Each micro servo needs a printed name on one long side of its smooth plastic case. The free wall there is 23 mm long and runs from 3.6 to 15.8 mm above the base, leaning in by half a degree toward the bottom, with corners rounded to 1.3 mm. The servo drops into a mount that leaves about 0.25 mm on that side, so whatever carries the name must pass through without catching. It gets handled, and sees dust, damp air and up to 40 °C. The quantity is 100,000 a year.

With 0.25 mm to spare, the marking has to be thin. A self-adhesive polyester film 0.1 mm thick leaves more than half of that gap, stands up to damp and handling, and can be printed and die cut on a roll.

The label is 12.2 × 8 mm. Centred 10.8 mm above the base it ends about 1 mm below the upper seam and well above the lower one, so it bridges no joint and the case can be opened without cutting it. It also stays on the flat of the wall, away from the rounded corners, where film would lift.

Its own corners are rounded to 0.5 mm, because a sharp corner is the first thing to peel when the servo slides into its mount.

The part in FreeCAD (millimetres):

```python
"""Side label, drawn flat: the origin is the middle of its adhesive face, which sits 10.8 mm above the case's base; +Y points up the wall and +Z away from it."""

import FreeCAD as App
import Part
from FreeCAD import Vector

LABEL_T, LABEL_R = 0.1, 0.5
SIDE_LABEL = (12.2, 8)
size = SIDE_LABEL

film = Part.makeBox(size[0], size[1], LABEL_T, Vector(-size[0] / 2, -size[1] / 2, 0))
corners = [e for e in film.Edges if abs(e.CenterOfMass.z - LABEL_T / 2) < 1e-4]
film = film.makeFillet(LABEL_R, corners)

result = film
Part.show(result)
```
